A toy robot's face needs a dark surround that carries its two eyes and their light board. Measure forward from the head's axis and sideways and up from the face's centre. The head's opening is an oval, 66.5 x 35.7 mm at 16 mm forward, narrowing by 1 degree a side toward the front. Above it, two screw posts at ±12 mm and 21.5 mm up face backward, 20.8 mm forward of the axis. From behind, four ribs of the head's rear shell reach to 18.8 mm forward: two on each side, 26 to 32 mm out, at 6.5 mm up and 5.5 mm down.

The lenses are 20.6 mm across, at ±13.8 mm, and reach 46.5 mm forward; their 23.4 mm flanges have front faces at 43.2 mm. Behind them sit diffusers, pressed forward by a 48 x 25 mm board whose front is at 35 mm and whose screw holes are on the centre line, 9.5 mm up and down. Children will push on the face and drop it on its front. 100,000 a year.

I make the visor a deep oval cup in ABS, open at the back, so that eyes and board are fitted from behind as one unit. It is 66 x 35.2 mm at the rear and has the opening's 1 degree taper, which keeps the gap even and also lets it leave the injection mould.

The wall is 1.8 mm. With a plain floor, a solid ring 3.5 to 3.8 mm thick, twice the wall, would stand behind the front edge and leave sink marks on the visible side. So the cup's floor has a groove all round beside the side wall, 2 mm deep. It leaves 1.2 mm of plastic next to the sunk face, 1.5 mm under the edge's rounding and 1.8 mm in front, and runs outside the lens flanges. The front edge is at 47 mm, but the face itself is sunk to 45 mm. The lenses stand proud of the face and still end 0.5 mm behind the edge, so a fall on a flat floor meets the edge first. That edge is rounded to 2.6 mm.

Two posts hold the board, at 9.5 mm above and below centre. At mid-height only 4.2 mm lies between the lens flanges, too little for a 4.3 mm post. Two tabs rise from the rear rim to the head's screws; hidden in the head, that rim also takes the gate. The tabs only keep the visor in place: a push or a fall on the face moves the rim back by 0.2 mm onto the head's four ribs. These stand free for about 40 mm and are 1.6 mm thick halfway, so each buckles at about 60 N. The four carry a child's push, but not a fall: a toy of 0.3 kg that drops 0.8 m onto its face and stops within 3 mm brings about 800 N. Before the head's mould is made, a web as thick as the ribs must join the two on each side along their whole length, and drop tests of the first mouldings must show that they then hold.

The part in CadQuery (millimetres):

```python
"""Visor. Forward is -y from the head's axis, up is z, and the face's centre lies at x = 0, z = 101."""

import math
import cadquery as cq

DRAFT, RIB_DRAFT = 1.0, 0.6
PILOT = 1.75
SCREW_HOLE = 2.4
BOSS_D = 4.3
VISOR_Z, VISOR_W, VISOR_H, VISOR_BACK_Y, VISOR_FRONT_Y, VISOR_T = 101, 66, 35.2, -19, -47, 1.8
VISOR_EDGE_R, FACE_W, FACE_H, FACE_Y = 2.6, 56, 26.6, -45
GROOVE_DEPTH, GROOVE_WALL = 2, 1.2  # cores the front edge from behind, and what stays beside the sunk face
VISOR_SCREWS = [(-12, 122.5), (12, 122.5)]
EYE_X = 13.8
LENS_D = 20.6
EYE_BOARD_Y, EYE_SCREW_Z = -35, 9.5
EYE_SCREWS = [(0, -EYE_SCREW_Z), (0, EYE_SCREW_Z)]


def tan(degrees):
    return math.tan(math.radians(degrees))


def oval(width, height, start, end, draft=DRAFT):
    """A round-ended block about the face's centre, full size at y = start; its sides lean in toward end by the draft."""
    way = math.copysign(1, end - start)
    plane = cq.Plane(origin=(0, start, VISOR_Z), xDir=(1, 0, 0), normal=(0, way, 0))
    return cq.Workplane(plane).slot2D(width, height).extrude(abs(end - start), taper=draft)


def turned(profile, at):
    """A solid of revolution along y from corners (radius, y)."""
    return cq.Workplane("XY").polyline(profile).close().revolve(360, (0, 0), (0, 1)).translate((at[0], 0, at[1]))


def post(at, d, start, end, draft=0.0):
    """A round post of diameter d at start, which widens toward end by the draft."""
    return turned([(0, start), (d / 2, start), (d / 2 + abs(end - start) * tan(draft), end), (0, end)], at)


def pilot(at, mouth, floor):
    """The hole for a self-tapping screw, with its lead-in."""
    lead = mouth + math.copysign(0.4, floor - mouth)
    return turned([(0, mouth), (SCREW_HOLE / 2, mouth), (PILOT / 2, lead), (PILOT / 2 - abs(floor - lead) * tan(RIB_DRAFT), floor), (0, floor)], at)


def make_visor():
    inner_y = FACE_Y + VISOR_T
    groove_y = inner_y - GROOVE_DEPTH
    back = cq.Workplane("XZ", origin=(0, VISOR_BACK_Y, 0))

    visor = oval(VISOR_W, VISOR_H, VISOR_BACK_Y, VISOR_FRONT_Y).faces("<Y").edges().fillet(VISOR_EDGE_R)
    visor = visor.cut(oval(FACE_W + 0.6, FACE_H + 0.6, VISOR_FRONT_Y, FACE_Y, 10))
    visor = visor.union(back.pushPoints([(x, z - 2.5) for x, z in VISOR_SCREWS]).slot2D(5 + 5.4, 5.4, 90).extrude(VISOR_T))

    floor = oval(FACE_W + 2 * GROOVE_WALL, FACE_H + 2 * GROOVE_WALL, groove_y, inner_y, RIB_DRAFT)  # stands inside the groove
    visor = visor.cut(oval(VISOR_W - 2 * VISOR_T, VISOR_H - 2 * VISOR_T, VISOR_BACK_Y, groove_y).cut(floor))

    for x, z in EYE_SCREWS:
        visor = visor.union(post((x, VISOR_Z + z), BOSS_D, EYE_BOARD_Y, inner_y, DRAFT))
        visor = visor.cut(pilot((x, VISOR_Z + z), EYE_BOARD_Y, inner_y + 0.2))
    for x in (-EYE_X, EYE_X):
        visor = visor.cut(post((x, VISOR_Z), LENS_D + 0.2, FACE_Y, inner_y))
    return visor.cut(back.pushPoints(VISOR_SCREWS).circle(SCREW_HOLE / 2).extrude(VISOR_T))


result = make_visor()
```
